- Fixed axle for a track wheel that turns on two ball bearings, 17 × 40 × 12 mm.
- Datum: the wheel's middle plane. The bearings' inner faces are 14 mm to each side; their inner rings are 24.4 mm across.
- Spacers outside the bearings end 39.3 mm from the datum.
- The beam's two cheeks, 3.4 mm thick, are drawn onto the spacers by an M10 × 25 bolt at each end, with a 3 mm washer under its head.
- The bolts must clamp the spacers, not the axle.
- Radial load: 2.35 kN when the mower drops off a kerb.
- Mud and water. 4,800 a year.

This part is round throughout and needed by the thousand, so it is turned from free-cutting bar. The seats are 16.98 mm, a sliding fit in the bearings.

A 22 mm collar, 28 mm long, sets the bearings apart and touches only their inner rings. The axle is 77 mm long, 0.8 mm short of the spacers at each end, so the bolts close on the spacers.

Each end is tapped M10, 22 mm deep; the bolts engage about 17.5 mm. Bending is greatest under a bearing: 1,177 N × 21.3 mm = 25 N m. With the tapped hole taken off, the section there sees 59 MPa, a small part of the bar's yield.

CAD program (CadQuery, mm):

```python
"""Axle."""

import cadquery as cq

BEARING_SPAN = 28
LEAD_IN = 0.8
AXLE_D, AXLE_COLLAR, AXLE_LENGTH, AXLE_THREAD, AXLE_DRILL = 16.98, 22, 77, 22, 27


def turned(outline):
    """A body of revolution about z, from (radius, z) corners."""
    return cq.Workplane("XZ").polyline(outline).close().revolve(360, (0, 0, 0), (0, 1, 0))


r, end = AXLE_D / 2, AXLE_LENGTH / 2
half = [(0, end - AXLE_DRILL - 1.55), (4.25, end - AXLE_DRILL), (4.25, end - AXLE_THREAD), (5, end - AXLE_THREAD), (5, end), (r - LEAD_IN, end), (r, end - LEAD_IN),
        (r, BEARING_SPAN / 2), (AXLE_COLLAR / 2, BEARING_SPAN / 2)]
# f6 in the bearings, which stop on its collar; tapped M10 at both ends
axle = turned(half + [(x, -z) for x, z in half[::-1]])

result = axle
```
